Each of a drone's four legs needs a mount under the body. Datum: the point where the leg's axis meets the body's flat underside, x outward, y fore and aft.

The leg is a 20 mm aluminium tube with a 1.5 mm wall, leaning outward at 20 degrees from vertical. Its top end stops 5.5 mm short of the datum along its axis, and a 3.4 mm hole crosses it, parallel to y, 18 mm from the datum. The body offers four M3 threads at x = -27 and -5, y = ±19. Its flat underside ends at x = 13.5 at the front legs and 15.3 at the rear ones. A battery lies below the body from x = -44 inward.

In a hard landing the ground pushes up with 302 N, 170 mm outboard of the datum: 51 N m. The leg must come out for repair and must not rattle. Wet, outdoors. 12,000 a year.

The landing load tips the mount about the outer edge of the body's underside and pulls on the inboard screws. The flange runs on to x = 17, but at the front legs it bears only as far as 13.5. From there the load's lever is 156.5 mm and the two rows have levers of 40.5 and 18.5 mm, so the inner pair shares about 302 x 156.5 / 49 = 965 N, or 480 N a screw. That is why the flange reaches outward past the leg.

I mould it in PA6-GF30, with slides along the leaning bore. The flange is about 4 mm thick and stiffened by a cross rib 14 mm deep between the screw rows; a web ties the collar to it.

The collar is 28 mm across round a 20.1 mm bore, a wall of almost 4 mm, and 39 mm long to spread the leg's bending. A cross bolt 18 mm down keeps the leg in. It alone would let the leg rattle, so the lower end is slit on the inboard side and closed by a pinch screw.

The model, in build123d:

```python
"""Leg socket. The origin is the brief's datum, but Z runs up the leaning leg, and X points outward, square to it."""

import math
from build123d import *

ARM_Z = 522
SKID_Z = 14
SPLAY = 20
DRAFT = 1
RIB_DRAFT = 0.6
M3_CLEAR = 3.4
BODY_BOTTOM = -40
TUBE_D = 20
TUBE_WALL = 1.5
COS = math.cos(math.radians(SPLAY))
LEG_TOP = (ARM_Z + BODY_BOTTOM - SKID_Z) / COS
LEG_END = LEG_TOP - 5.5
LEG_BOLT = LEG_TOP - 18
COLLAR_D, COLLAR_BORE, SLIT, EAR_X, EAR_D, EAR_SEAT = 25, 20.1, 1.5, 14.5, 9.4, 3.5
BOLT_SEAT = 12.3
SOCKET_L, SOCKET_COLLAR, SOCKET_EAR, SOCKET_T = 39, 28, -32, 4
SOCKET_RIB_X, SOCKET_RIB_H = -21, 14  # the rib across the flange
SOCKET_FLANGE = [(-33, 0), (-32, -24), (2, -24), (16.5, -10), (17, 0), (16.5, 10), (2, 24), (-32, 24)]
SOCKET_SCREWS = [(x, y) for x in (-27, -5) for y in (-19, 19)]
CUT = Mode.SUBTRACT
Y = Vector(0, 1, 0)
Z = Vector(0, 0, 1)
LEVEL = Rot(0, SPLAY, 0)  # the horizontal, seen from a leg


def slope(length, angle=DRAFT):
    return length * math.tan(math.radians(angle))


def outline(points, plane=Plane.XY, radius=0):
    """A closed sketch through the points, with rounded corners."""
    if sum(a[0] * b[1] - a[1] * b[0] for a, b in zip(points, points[1:] + points[:1])) < 0:
        points = points[::-1]
    with BuildSketch(plane) as sketch:
        Polygon(*points, align=None)
        if radius:
            fillet(sketch.vertices(), radius)
    return sketch.sketch


def oblong(x0, x1, y0, y1):
    return [(x0, y0), (x1, y0), (x1, y1), (x0, y1)]


def regular(flat, sides, turn=0):
    """Corners of a regular polygon whose sides lie at the distance flat from its centre."""
    r = flat / math.cos(math.pi / sides)
    return [(r * math.cos(a), r * math.sin(a)) for a in (math.radians(turn) + (2 * k + 1) * math.pi / sides for k in range(sides))]


def faceted(*levels):
    """A loft with plane facets through (z, outline) levels."""
    rings = [[(x, y, z) for x, y in points] for z, points in levels]
    sides = [[a[k - 1], a[k], b[k], b[k - 1]] for a, b in zip(rings, rings[1:]) for k in range(len(a))]
    return Solid(Shell([Face(Wire.make_polygon(p)) for p in (rings[0][::-1], *sides, rings[-1])])).fix()


def drafted(sketch, up, down=0, plane=Plane.XY, taper=DRAFT, mode=Mode.ADD):
    """Extrudes a sketch from its parting plane with draft, one way or both."""
    solid = Solid.extrude_taper(sketch.face(), Z * up, taper)
    if down:
        solid = solid.fuse(Solid.extrude_taper(sketch.face(), Z * down, taper).mirror(Plane.XY))
    add(plane * solid, mode=mode)


def turned(profile, plane=Plane.XY, mode=Mode.ADD):
    """Revolves (radius, height) points about the plane's normal."""
    revolve(outline(profile, Plane(plane.origin, plane.x_dir, -plane.y_dir)), Axis(plane.origin, plane.z_dir), mode=mode)


def pin(at, way, d, length, taper=0):
    """A round boss or hole of diameter d at its start; it narrows with a positive taper."""
    plane = Plane(at, z_dir=way)
    return Solid.make_cone(d / 2, d / 2 - slope(length, taper), length, plane) if taper else Solid.make_cylinder(d / 2, length, plane)


def block(x0, x1, y0, y1, z0, z1):
    return Solid.make_box(x1 - x0, y1 - y0, z1 - z0, Plane((x0, y0, z0)))


def pinch_ears(side, heights):
    """Ears across a collar's slit: a counterbore toward +Y, a nut trap toward -Y."""
    for z in heights:
        add([pin((side * EAR_X, 0, z), way, EAR_D, 6.5, 2) for way in (Y, -Y)])
        add(pin((side * EAR_X, -EAR_SEAT, z), Y, M3_CLEAR, 2 * EAR_SEAT), mode=CUT)
        add(pin((side * EAR_X, EAR_SEAT, z), Y, 5.9, 10, -DRAFT), mode=CUT)
        add(Plane((side * EAR_X, -EAR_SEAT, z), Z, -Y) * faceted((0, regular(2.85, 6, 30)), (10, regular(3, 6, 30))), mode=CUT)


def slit(side, z0, z1, reach=40):
    return block(*sorted((0, side * reach)), -SLIT / 2, SLIT / 2, z0, z1)


def collar(z0, z1, d=COLLAR_D):
    r = d / 2
    turned([(0, z0), (r - 0.6, z0), (r, z0 + 0.6), (r, z1 - 0.6), (r - 0.6, z1), (0, z1)])


def leg_bore(mouth, end):
    """The seat of a 20 mm tube, with a lead-in at its mouth."""
    r = COLLAR_BORE / 2
    turned([(0, mouth), (r + 0.5, mouth), (r, mouth + math.copysign(0.5, end - mouth)), (r, end), (0, end)], mode=CUT)


def bolt_seats(z):
    """Flat seats for a cross bolt's head and nut."""
    add([pin(Z * z + way * BOLT_SEAT, -way, 8, 3, -5) for way in (Y, -Y)])
    add([pin(Z * z + way * BOLT_SEAT, way, 9.5, 3, -5) for way in (Y, -Y)], mode=CUT)


level, bolt = Plane(LEVEL), LEG_BOLT - LEG_TOP
with BuildPart() as flange:
    extrude(outline(SOCKET_FLANGE, radius=3), -2 * SOCKET_T)
    crown = SOCKET_T + slope(SOCKET_SCREWS[-1][1], RIB_DRAFT)
    extrude(outline([(-30, 0), (-30, slope(30, RIB_DRAFT) - crown), (0, -crown), (30, slope(30, RIB_DRAFT) - crown), (30, 0)], Plane.YZ), 40, both=True, mode=Mode.INTERSECT)
    middle, end = (oblong(SOCKET_RIB_X - w, SOCKET_RIB_X + w, -deep, -1) for w, deep in ((1.6, SOCKET_RIB_H), (1.3, SOCKET_T + 2)))
    edge = SOCKET_FLANGE[-1][1] - 1
    add(Plane.XZ * faceted((-edge, end), (0, middle), (edge, end)))
with BuildPart() as socket:
    collar(-SOCKET_L, 8, SOCKET_COLLAR)
    drafted(outline([(-28, 9), (-12, -24), (-12, 9)]), 1.5, 1.5, Plane.XZ)
    add(LEVEL * flange.part)
    split(bisect_by=level, keep=Keep.BOTTOM)
    bolt_seats(bolt)
    pinch_ears(-1, [SOCKET_EAR])
    leg_bore(-SOCKET_L, LEG_END - LEG_TOP)
    add(pin(Z * (LEG_END - LEG_TOP), Z, TUBE_D - 2 * TUBE_WALL, 20, DRAFT), mode=CUT)
    add(slit(-1, -SOCKET_L, SOCKET_EAR + 6), mode=CUT)
    add(pin((0, -BOLT_SEAT, bolt), Y, M3_CLEAR, 2 * BOLT_SEAT), mode=CUT)
    add([LEVEL * pin((x, y, 0), -Z, M3_CLEAR, SOCKET_T) for x, y in SOCKET_SCREWS], mode=CUT)

result = socket.part
```
